This block carries a forearm's vertical spindle at the end of a balanced boom, where every kilogram costs lifting pressure.

Datum: the spindle's axis and the block's underside. Two taper bearings, 40 x 68 x 19, have their inner rings' outer faces at 10 and 97. A 68 x 8 seal goes in below, a 68 cap at the top, at 150. A back plate lies 78 behind, with four M10 screws at ±30, heights 40 and 126, and 10 mm dowels, reaching 18 in, at -40/62 and 40/104. Through it come hoses (20 hole, height 126) and brake oil at 23 bar (G1/4, height 85).

Three brake pistons, 29.9 in diameter, press down on a disc 18 below, at radius 58, straight behind and 34 degrees to either side. A G1/8 gauge goes on one flank.

The forearm tilts the spindle with 1.05 kN m. 60 a year.

Aluminium 6061-T6 keeps the block to about 3.7 kg; steel would weigh 11. Sixty a year do not pay for a casting, so it is milled from below and above, drilled from the back and one flank, and anodised.

The bearings sit in 68 bores against shoulders at 29 and 78, round a 60 bore. Their load lines lie about 80 apart, so the tilt puts 13 kN on each seat, about 13 MPa.

The piston bores are 30 x 24 deep, with 9 mm of wall to the bearing seat. One cross hole at height 66 meets a drilling from each of them, so a single oil port feeds all three and the gauge closes the hole's end.

When the forearm stands across, the dowels take the twist: 1.05 kN m over 90 mm is 11.6 kN each, about 65 MPa over the 18 that they reach in.

The block is 133 x 104 x 150, its front corners cut off by 28. Three M10 holes on one flank serve for grease.

The part in build123d (millimetres):

```python
"""Elbow housing."""

import math
from collections import namedtuple
from build123d import *

LOW = (Align.CENTER, Align.CENTER, Align.MIN)
UP = (0, 0, 1)
DOWN = (0, 0, -1)
PLUS_X = (1, 0, 0)
MINUS_Y = (0, -1, 0)
SIDES = (-1, 1)
G18, G14, G12 = 9.73, 13.16, 20.96  # pipe threads G1/8, G1/4 and G1/2, ISO 228
PITCH = {5: 0.8, 6: 1, 8: 1.25, 10: 1.5, 12: 1.75, 16: 2, 24: 2, G18: 0.907, G14: 1.337, G12: 1.814}
CORE = {5: 4.2, 6: 5, 8: 6.8, 10: 8.5, 12: 10.2, 16: 14, 24: 22, G18: 8.8, G14: 11.8, G12: 19.15}
LEAD = 0.5  # lead-in chamfer of the dowel holes
TIGHT = 0.02  # interference of the dowels; the bearings' outer rings take twice as much
Drilling = namedtuple("Drilling", "at along d depth through thread thread_depth pitch sink reamed", defaults=(False, 0, 0, 0, 0, False))


def drilled(points, along, d, depth, through=True, sink=0):
    return [Drilling(p, along, d, depth, through, sink=sink) for p in points]


def reamed(points, along, d, depth, through=True):
    return [Drilling(p, along, d, depth, through, sink=d + 2 * LEAD, reamed=True) for p in points]


def tapped(points, along, size, length, through=False, depth=0, pitch=0):
    """Threads of that length; a blind one is drilled three pitches deeper."""
    core, pitch = (size - pitch, pitch) if pitch else (CORE[size], PITCH[size])
    return [Drilling(p, along, core, depth or length + (0 if through else math.ceil(3 * pitch)), through, size, length, pitch) for p in points]


def polar(radius, degrees):
    return radius * math.cos(math.radians(degrees)), radius * math.sin(math.radians(degrees))


def on_face(points, z):
    return [(x, y, z) for x, y in points]


Taper = namedtuple("Taper", "bore outside width cone cup roller rollers angle lean apex reach")
BRAKE_BORE = 30
HOUSING_BACK, HOUSING_FRONT, HOUSING_W, HOUSING_H, HOUSING_BEVEL, HOUSING_BORE = 78, 55, 104, 150, 28, 60
ELBOW_BEARING = Taper(40, 68, 19, 19, 14.5, 6.6, 22, 13.85, 12.35, -114.3, 126.15)
ELBOW_LOW, ELBOW_HIGH = 10, 97  # the backs of its two inner rings
HOUSING_SEAT = ELBOW_BEARING.outside - 2 * TIGHT
PISTONS, PISTON_DEPTH = [polar(58, 180 + 34 * k) for k in (0, *SIDES)], 24  # three brake pistons hold 113 N m on 23 bar of oil
GALLERY_X, GALLERY_Y, GAUGE_Z, TEE_Z, HOSE_WAY_Z, HOSE_WAY_D = -48, 22, 66, 85, 126, 20
BRACKET_SCREWS = [(s * 30, z) for z in (40, 126) for s in SIDES]
DOWELS = [(-40, 62), (40, 104)]
DOWEL_D = 10
GREASE_PLUGS, GREASE_DEPTH = [(0, 38), (0, 116), (-24, 116)], 32
HOUSING_HOLES = (drilled([(GALLERY_X, 0, PISTON_DEPTH)], UP, 8, TEE_Z - PISTON_DEPTH + 5, through=False)
                 + drilled([(GALLERY_X, s * GALLERY_Y, PISTON_DEPTH) for s in SIDES], UP, 6, GAUGE_Z - PISTON_DEPTH, through=False)
                 + reamed([(-HOUSING_BACK, y, z) for y, z in DOWELS], PLUS_X, DOWEL_D - TIGHT, 20, through=False)
                 + tapped([(-HOUSING_BACK, y, z) for y, z in BRACKET_SCREWS], PLUS_X, 10, 20)
                 + drilled([(-HOUSING_BACK, 0, HOSE_WAY_Z)], PLUS_X, HOSE_WAY_D, HOUSING_BACK - ELBOW_BEARING.outside / 2 + 4, sink=HOSE_WAY_D + 2)
                 + tapped([(-HOUSING_BACK, 0, TEE_Z)], PLUS_X, G14, 13, depth=HOUSING_BACK + GALLERY_X)
                 + tapped([(GALLERY_X, HOUSING_W / 2, GAUGE_Z)], MINUS_Y, G18, 12, depth=HOUSING_W / 2 + GALLERY_Y + 4)
                 + tapped([(x, HOUSING_W / 2, z) for x, z in GREASE_PLUGS], MINUS_Y, 10, 12, depth=GREASE_DEPTH))


def figure(points):
    return Face(Wire.make_polygon(points))


def half_section(points):
    """Points (radius, z) as a face to revolve about Z."""
    return figure([(r, 0, z) for r, z in points])


def drill(holes):
    """Cuts the holes from the piece that is being built; one with through=False ends in the drill's point, the others end flat."""
    tools = []
    for h in holes:
        r, mouth = h.d / 2, max(h.d, h.thread) / 2
        points = [(0, 0), *([(h.sink / 2, 0), (mouth, h.sink / 2 - mouth)] if h.sink else [(mouth, 0)])]
        points += [(mouth, h.thread_depth), (r, h.thread_depth)] if 0 < h.thread_depth < h.depth else []
        points += [(points[-1][0], h.depth), (0, h.depth + (0 if h.through else 0.3 * h.d))]
        tools.append(Plane(h.at, z_dir=h.along).location * Solid.revolve(half_section(points), 360, Axis.Z))
    add(tools, mode=Mode.SUBTRACT)


HOUSING_OUTLINE = [(-HOUSING_BACK, -HOUSING_W / 2), (HOUSING_FRONT - HOUSING_BEVEL, -HOUSING_W / 2), (HOUSING_FRONT, HOUSING_BEVEL - HOUSING_W / 2),
                   (HOUSING_FRONT, HOUSING_W / 2 - HOUSING_BEVEL), (HOUSING_FRONT - HOUSING_BEVEL, HOUSING_W / 2), (-HOUSING_BACK, HOUSING_W / 2)]
HOUSING_SEATS = (ELBOW_LOW + ELBOW_BEARING.width, HOUSING_H - ELBOW_HIGH + ELBOW_BEARING.width)  # depths from below and from above

seat = HOUSING_SEAT
with BuildPart() as housing:
    extrude(figure(HOUSING_OUTLINE), amount=HOUSING_H)
    Cylinder(HOUSING_BORE / 2, HOUSING_H, align=LOW, mode=Mode.SUBTRACT)
    drill(drilled([(0, 0, 0)], UP, seat, HOUSING_SEATS[0], sink=seat + 2) + drilled([(0, 0, HOUSING_H)], DOWN, seat, HOUSING_SEATS[1], sink=seat + 2))
    drill(drilled(on_face(PISTONS, 0), UP, BRAKE_BORE, PISTON_DEPTH, sink=BRAKE_BORE + 2))
    drill(HOUSING_HOLES)

result = housing.part
```
